The gear pair at a robot's elbow runs in an open tray that needs a cover against fingers and loose leads. Datum is the elbow's axis and the face that the tray stands on. The tray's rim is at 18.5 mm. It follows a radius of 58 mm round the axis and 27 mm round the pinion, 59.5 mm away toward −50°, joined by straight lines. M4 screws pass its lugs, 10 mm in diameter, at (38, −75) and (−57, −21); bosses 8 mm in diameter for 2.9 mm tapping screws are at radius 59.5 mm, at 10° and 125°. A turning hub of 28 mm on the axis and a spring stack of 14 mm on the pinion stand up through the cover. The forearm's lever sweeps past at 25 mm. One a year.

Only 6.5 mm lies between rim and lever, and the screw heads need part of it. A flat lid 2 mm thick ends at 20.5 mm; the screw heads, at most 2.4 mm high, then leave 2.1 mm to the lever.

Since it has no depth, it needs no printing or mould. It is laser-cut from ABS sheet to the tray's own outline, lugs and bosses included, so no edge stands out to catch a lead.

The hub gets a 30 mm opening and the springs one of 16 mm. That is 1 mm all round, enough to turn freely and too narrow for a finger. Two 4.5 mm holes take the screws that hold lid and tray together, and two of 3.4 mm the tapping screws.

The model, in OpenSCAD:

```openscad
// Guard lid. Its underside is at z = 0, which is the tray's rim, 18.5 above the face that the tray stands on.

$fn = 192;

CLEAR_3 = 3.4;  // clearance holes
CLEAR_4 = 4.5;

function polar(radius, degrees) = [radius * cos(degrees), radius * sin(degrees)];

MODULE = 1;
PINION_TEETH = 17;
GEAR_TEETH = 102;
SPUR_CENTRES = MODULE * (PINION_TEETH + GEAR_TEETH) / 2;
DISC_SPRING = [7.2, 14, 0.8];
GUARD_R = 56;
GUARD_LOBE = 25;
GUARD_WALL = 2;
GUARD_BOSS_R = 59.5;
GUARD_BOSS = 8;
FOREARM_HUB = [28, 20];
ELBOW_MOTOR_TURN = -50;
ELBOW_MOTOR = polar(SPUR_CENTRES, ELBOW_MOTOR_TURN);
GUARD_LUG = 10;
GUARD_HOLES = [[38, -75], [-57, -21]];
LID_SCREWS = [for (angle = [10, 125]) polar(GUARD_BOSS_R, angle)];

module circles(points, d) {
    for (p = points)
        translate(p) circle(d = d);
}

// Round a gear, and round its pinion, which lies toward turn.
module guard_outline(turn, out = 0) {
    hull() {
        circle(r = GUARD_R + out);
        translate(polar(SPUR_CENTRES, turn)) circle(r = GUARD_LOBE + out);
    }
}

module elbow_guard_outline() {
    difference() {
        union() {
            guard_outline(ELBOW_MOTOR_TURN, GUARD_WALL);
            circles(GUARD_HOLES, GUARD_LUG);
            circles(LID_SCREWS, GUARD_BOSS);
        }
        circles(GUARD_HOLES, CLEAR_4);
    }
}

module guard_lid() {
    linear_extrude(height = GUARD_WALL)
        difference() {
            elbow_guard_outline();
            circles(LID_SCREWS, CLEAR_3);
            circle(d = FOREARM_HUB[0] + 2);
            translate(ELBOW_MOTOR) circle(d = DISC_SPRING[1] + 2);
        }
}

guard_lid();
```
